Each lead of a battery equalizer ends in a terminal that stays on a battery bolt for years. Datum: the bolt's axis, x toward the lead.
- Bolt: M8, shared with the battery's own cable lug.
- Lead: stranded copper, 1.3 mm², jacket 2.9 mm across. It must be joined without solder.
- Current: 10 A for long periods, in series with a 15 A fuse.
- An insulating collar is pushed on from the lead's side. Its round bore, 3.1 mm across, covers x = 10.5 to 15.5 and must grip the terminal there.
- A stretchy protective sleeve goes over the bolt end, which may be 14 mm wide at most.
- Air: damp, with acid mist.
- Quantity: 240,000 a year.

At 240,000 a year this is a strip part: brass, blanked, formed and pierced in a die, then tinned against the acid mist. The ring is 12 mm across with an 8.4 mm hole, which clears the bolt by 0.4 mm. In 0.8 mm strip the two sides of the hole give 2.9 mm², or 3.5 A/mm² at 10 A.

The neck's edges turn up from x = 8.5 and are 2 mm high at x = 10.5, where they run straight into the barrel. There is no notch between the two, so the neck keeps its section and is stiffer than flat strip.

These edges start outside the bolt's washer. A plain M8 washer is 16 mm across and reaches x = 8; on edges that turned up from x = 6.5 it would ride about 0.3 mm above the ring, and the bolt would clamp the ring askew. The barrel has to stay at x = 10.5 to 15.5 for the collar, so the edges rise within 2 mm. Their bend lines run in to the barrel at 55°, which keeps them at least 8.4 mm from the bolt's axis, 0.4 mm clear of the washer.

A crimp joins the lead. The barrel is 5 mm long and closes to 3.2 x 2.4 mm outside. Its opening is then 1.14 mm², about 88 % of the strands' area, so they are pressed solid. The 3.2 mm width is 0.1 mm more than the collar's bore, which therefore grips its sides.

CAD program (FreeCAD, mm):

```python
"""Ring terminal. The crimp has curled the two wings down onto the strands."""

import math
import FreeCAD as App
import Part
from FreeCAD import Vector

RING_D, RING_HOLE, RING_T = 12, 8.4, 0.8
BARREL_X, BARREL_L, NECK_W = 10.5, 5, 4.5
CHEEK_X, THROAT_X, CHEEK_H, CHEEK_ANGLE = 8.5, 9.8, 2, 55  # the neck's edges turn up outside a 16 mm washer and run into the barrel
BARREL_FLAT, CURL_R, SEAM = 0.8, 0.4, 0.1  # as crimped, with the strands pressed solid
BARREL_H = 2 * (CURL_R + RING_T)
BARREL_W = BARREL_FLAT + BARREL_H


def trough(radius):
    """Flat under the ring, and narrowing to a U at the barrel: the terminal's inside at the curl's radius, its underside at one thickness more."""
    angle = math.radians(CHEEK_ANGLE)
    bottom = BARREL_H / 2 - radius
    half_width = BARREL_FLAT / 2 + radius
    throat = THROAT_X + radius * math.tan(angle / 2)
    flare = (throat + RING_D) * math.tan(angle)
    side = [(-RING_D, half_width + flare), (throat, half_width), (BARREL_X + 2 * BARREL_L, half_width)]
    points = [Vector(x, -y, bottom) for x, y in side] + [Vector(x, y, bottom) for x, y in reversed(side)]
    form = Part.Face(Part.makePolygon(points + points[:1])).extrude(Vector(0, 0, RING_D))
    edges = [e for e in form.Edges if e.BoundBox.ZMax < bottom + 0.01 and e.BoundBox.XLength > 0.01]
    return form.makeFillet(radius, edges)


def open_terminal():
    """The ring lies on z = 0 about the bolt."""
    angle = math.atan2(NECK_W / 2, BARREL_X) + math.acos(RING_D / 2 / math.hypot(BARREL_X, NECK_W / 2))
    x, y = RING_D / 2 * math.cos(angle), RING_D / 2 * math.sin(angle)
    ring = Part.Arc(Vector(x, y, 0), Vector(-RING_D / 2, 0, 0), Vector(x, -y, 0)).toShape()
    neck = Part.makePolygon([
        Vector(x, -y, 0),
        Vector(BARREL_X, -NECK_W / 2, 0),
        Vector(BARREL_X, NECK_W / 2, 0),
        Vector(x, y, 0),
    ])
    plan = Part.Face(Part.Wire([ring] + neck.Edges)).extrude(Vector(0, 0, RING_D))
    plan = plan.cut(Part.makeCylinder(RING_HOLE / 2, RING_D))

    points = [(-RING_D, 0), (BARREL_X, 0), (BARREL_X, CHEEK_H), (CHEEK_X, RING_T), (-RING_D, RING_T), (-RING_D, 0)]
    profile = Part.Face(Part.makePolygon([Vector(px, -RING_D, pz) for px, pz in points]))
    profile = profile.extrude(Vector(0, 2 * RING_D, 0))

    terminal = trough(CURL_R + RING_T).cut(trough(CURL_R))
    return terminal.common(plan).common(profile)


def slot(width, height):
    """A slot along the barrel, about the barrel's axis."""
    r, y, z = height / 2, (width - height) / 2, BARREL_H / 2
    a, b = Vector(BARREL_X, -y, z - r), Vector(BARREL_X, y, z - r)
    c, d = Vector(BARREL_X, y, z + r), Vector(BARREL_X, -y, z + r)
    wire = Part.Wire([
        Part.LineSegment(a, b).toShape(),
        Part.Arc(b, Vector(BARREL_X, y + r, z), c).toShape(),
        Part.LineSegment(c, d).toShape(),
        Part.Arc(d, Vector(BARREL_X, -y - r, z), a).toShape(),
    ])
    return Part.Face(wire).extrude(Vector(BARREL_L, 0, 0))


barrel = slot(BARREL_W, BARREL_H).cut(slot(BARREL_W - 2 * RING_T, 2 * CURL_R))
barrel = barrel.cut(Part.makeBox(BARREL_L, SEAM, BARREL_H, Vector(BARREL_X, -SEAM / 2, BARREL_H / 2)))

result = open_terminal().fuse(barrel).removeSplitter()
Part.show(result)
```
